A blade clutch under a mower engine has a housing that must not turn when its brake acts. Its 3 mm thick arm has a slot 13 mm wide and 21 long, pointing at the shaft and centred 82 mm from it. Below the arm, with a 3 mm gap, lies the 2 mm steel floor of a removable guard.

Something on that floor has to engage the slot, hold 6 N m, and drop out when a mechanic lowers the guard. He can't see the slot while refitting. We need 400 a year; wet grass gets in.

The force is small: 6 N m / 0.082 m = 73 N. A plain round peg is enough, turned from S235 bar and welded to the floor.

At 12 mm diameter it has 0.5 mm of play each side in the slot and 4.5 mm at each end, so a guard that sits slightly off doesn't pull the clutch's bearing sideways. While the brake acts, that bearing does carry the same 73 N as the peg, which is little for it. The peg stands 13 mm high and passes the arm by 7 mm. A 2 mm chamfer on top helps it find the slot unseen.

Underneath, a 7.8 mm pilot fills the floor's thickness. It places the peg in an 8 mm hole, and the weld goes on from below, where it can't foul the arm. The load acts 4.5 mm above the floor and bends the pilot by only 0.33 N m, about 7 MPa.

The part in build123d (millimetres):

```python
"""Torque peg. Takes the brake's torque. The origin is its shoulder, on the pan's floor."""

import math
from build123d import *

PEG_D = 12
PEG_L = 13
PEG_HOLE = 8
GUARD_T = 2


def outline(points):
    """A closed outline; a third number rounds that corner."""
    corners, ends = [Vector(p[0], p[1]) for p in points], []
    for k, p in enumerate(corners):
        r = points[k][2] if len(points[k]) > 2 else 0
        a, b = (corners[k - 1] - p).normalized(), (corners[(k + 1) % len(corners)] - p).normalized()
        half = math.acos(max(-1, min(1, a.dot(b)))) / 2
        ends.append((p + a * r / math.tan(half), p + (a + b).normalized() * (r / math.sin(half) - r), p + b * r / math.tan(half)) if r else (p, None, p))
    edges = []
    for (start, middle, end), after in zip(ends, ends[1:] + ends[:1]):
        if middle is not None:
            edges.append(Edge.make_three_point_arc(start, middle, end))
        if (after[0] - end).length > 1e-6:
            edges.append(Edge.make_line(end, after[0]))
    face = Face(Wire(edges))
    return face if face.normal_at().Z > 0 else -face


def turned(profile, mode=Mode.ADD):
    """Revolves a profile of (diameter, z) about Z."""
    revolve(Plane.XZ * outline([(p[0] / 2, *p[1:]) for p in profile]), Axis.Z, mode=mode)


pilot = PEG_HOLE - 0.2
with BuildPart() as part:
    turned([(0, -GUARD_T), (pilot - 1, -GUARD_T), (pilot, 0.5 - GUARD_T), (pilot, 0), (PEG_D, 0), (PEG_D, PEG_L - 2), (PEG_D - 4, PEG_L), (0, PEG_L)])

result = part.part
```
